Once the operator has set the height of a printing machine's saddle, a hand lever on each column locks it. Inside the column, something has to take the lever's screw and grip the wall.

- Column wall: 6.35 mm thick, with an upright slot 11 mm wide.
- Lever, outside: M10 stud 20 mm long, over a 2 mm washer.
- Inside, a block on the saddle runs 2 mm clear of the wall. It has a level groove 50.8 mm long and 19.25 mm high, whose floor is 12.6 mm from the wall's inner face.
- A lead screw passes through that block, and the lock must not pull it sideways.
- A hand puts 100 N on the 78 mm lever: 7.8 N m / (0.2 x 10 mm) = 3.9 kN of pull.
- Unlocked, the part travels 100 mm with the saddle. It must not turn with the stud.
- 400 a year, two to a machine.

If the lever pulled on the saddle's block itself, it would close the 2 mm gap and bend the lead screw. So a loose shoe takes the pull. It lies in the groove, moves freely towards the wall, and passes on only the up and down force.

It is a piece of flat bar, 19.05 mm high, 11.1 mm thick and 38 mm long. In the groove it has 0.1 mm above and below, which keeps the height and stops it from turning. Behind it 1.5 mm stays free. The stud reaches 20 - 2 - 6.35 = 11.65 mm in, so it fills the M10 thread and its tip still ends about 1 mm short of the groove's floor.

The length lets the shoe bear on both sides of the slot: (38 - 11) x 19.05 = 514 mm², or 7.6 N/mm² at 3.9 kN.

S235 bar is sawn, tapped through, tumbled and blackened. Nothing needs milling.

CAD program (build123d, mm):

```python
"""Lock shoe."""

from functools import cache
from build123d import *

X = Vector(1, 0, 0)
Z = Vector(0, 0, 1)
ORIGIN = [(0, 0, 0)]
CUT = Mode.SUBTRACT
INCH = 25.4
SHOE_T = 7 * INCH / 16
SHOE_W = 38
SHOE_H = 0.75 * INCH


def spots(points, way=Z, frame=Location()):
    """A place at each point of the frame, with its z along way."""
    return [frame * Location(Plane(Vector(point), z_dir=way)) for point in points]


def across(width, middle=0):
    return middle - width / 2, middle + width / 2


def block(xs, ys, zs, mode=Mode.ADD):
    with Locations(tuple(sum(span) / 2 for span in (xs, ys, zs))):
        Box(*(abs(span[1] - span[0]) for span in (xs, ys, zs)), mode=mode)


def boss(d, points, way, length, mode=Mode.ADD):
    with Locations(*spots(points, way)):
        Cylinder(d / 2, length, align=(Align.CENTER, Align.CENTER, Align.MIN), mode=mode)


def drill(d, points, way, depth):
    boss(d, points, way, depth, CUT)


@cache
def make_lock_shoe():
    """The lock lever draws it against the inside of the column, and puts no side load on the lead screw."""
    with BuildPart() as shoe:
        block((-SHOE_T, 0), across(SHOE_W), across(SHOE_H))
        drill(10, ORIGIN, -X, SHOE_T)
    return shoe.part


result = make_lock_shoe()
```
